This sleeve sits on the 40 mm shaft of a crane's elbow. It spaces two taper bearings and is the track for a friction brake.

Measure from the lower bearing's inner face. The upper bearing's face is at 79.5 mm, less a shim pack of 0.9 mm nominal under it that sets the preload. Two lip seals for a 50 mm shaft lie at 4.75 to 12.75 and 66.75 to 74.75 mm; they keep grease off the brake. The friction ring is 68 mm outside and 32 mm long, centred at 39.75 mm. It will be bored to suit your track, but wants a wall of about 5 mm.

A plunger presses the ring on from one side with 1.55 kN, at a friction of 0.35. The brake alone must hold at least 15 N m. The elbow swings 135° each way by hand, and the track runs dry. Quantity: 100 a year.

Track radius decides the holding torque. At 58 mm across it is 0.35 × 1550 × 0.029 = 15.7 N m. At 55 mm it would be 14.9, just short, and a larger track would leave the friction ring less than its wall of about 5 mm.

The sleeve is 78.6 mm long, the bearing gap less the nominal shims. Each end is turned down to 49.96 mm for its seal's lip over 14.75 mm, so the step stands 2 mm past the lower seal and 2.9 mm past the upper one. That leaves a 49 mm track for the 32 mm ring. Chamfers of 1 mm on ends and steps lead the seals and the ring on without cutting them.

The bore is 40.06 mm, a close slide on the shaft. I turn it from C45 hollow bar, with track and bore in one chucking, so the track runs true and the brake drags evenly.

CAD program (build123d, mm):

```python
"""Brake sleeve. Clamped between the cones with the shim pack that sets their preload; the friction pad runs on its middle and a seal's lip on each end"""

from build123d import *

CHAMFER = 0.5
BRAKE_R = 29
FORK_GAP = 140
FORK_PLAY = 2
HOUSING_HIGH = FORK_GAP - 2 * FORK_PLAY
TAPER = (40, 80, 19.75)
CONE_WIDE = 18
CUP_DEEP = 30
BRAKE_SEAL = (50, 72, 8)
BRAKE_SEAL_DEEP = 41
ELBOW_SHIM = (40.1, 50, 0.9)  # the pack is chosen from 0.5 to 1.9 by the measured end play, for 0.03 of preload; it lies bare when the upper cone is lifted out of its cup
CONE_DEEP = CUP_DEEP - TAPER[2]
SLEEVE_LONG = HOUSING_HIGH - 2 * (CONE_DEEP + CONE_WIDE) - ELBOW_SHIM[2]


def outline(points, plane=Plane.XY):
    """A sketch through (u, v) or (u, v, corner radius); a negative radius is a chamfer."""
    with BuildSketch() as flat:
        Polygon(*[p[:2] for p in points], align=None)
        for u, v, size in (p for p in points if len(p) > 2):
            corner = flat.vertices().sort_by_distance((u, v, 0))[0]
            fillet(corner, size) if size > 0 else chamfer(corner, -size)
    face = flat.sketch.face()
    return plane * (face if face.normal_at().Z > 0 else -face)


def lathed(*points):
    """The half section of a round piece about z: (radius, z) or (radius, z, edge)."""
    return outline(points, Plane.XZ)


EDGE = -CHAMFER

bore, end, step = TAPER[0] / 2 + 0.03, BRAKE_SEAL[0] / 2 - 0.02, BRAKE_SEAL_DEEP + 2 - CONE_DEEP - CONE_WIDE
half = [(bore, 0, EDGE), (end, 0, -1), (end, step), (BRAKE_R, step, -1)]
with BuildPart() as sleeve:
    revolve(lathed(*half, *[(r, SLEEVE_LONG - z, *edge) for r, z, *edge in half[::-1]]), Axis.Z)

result = sleeve.part
```
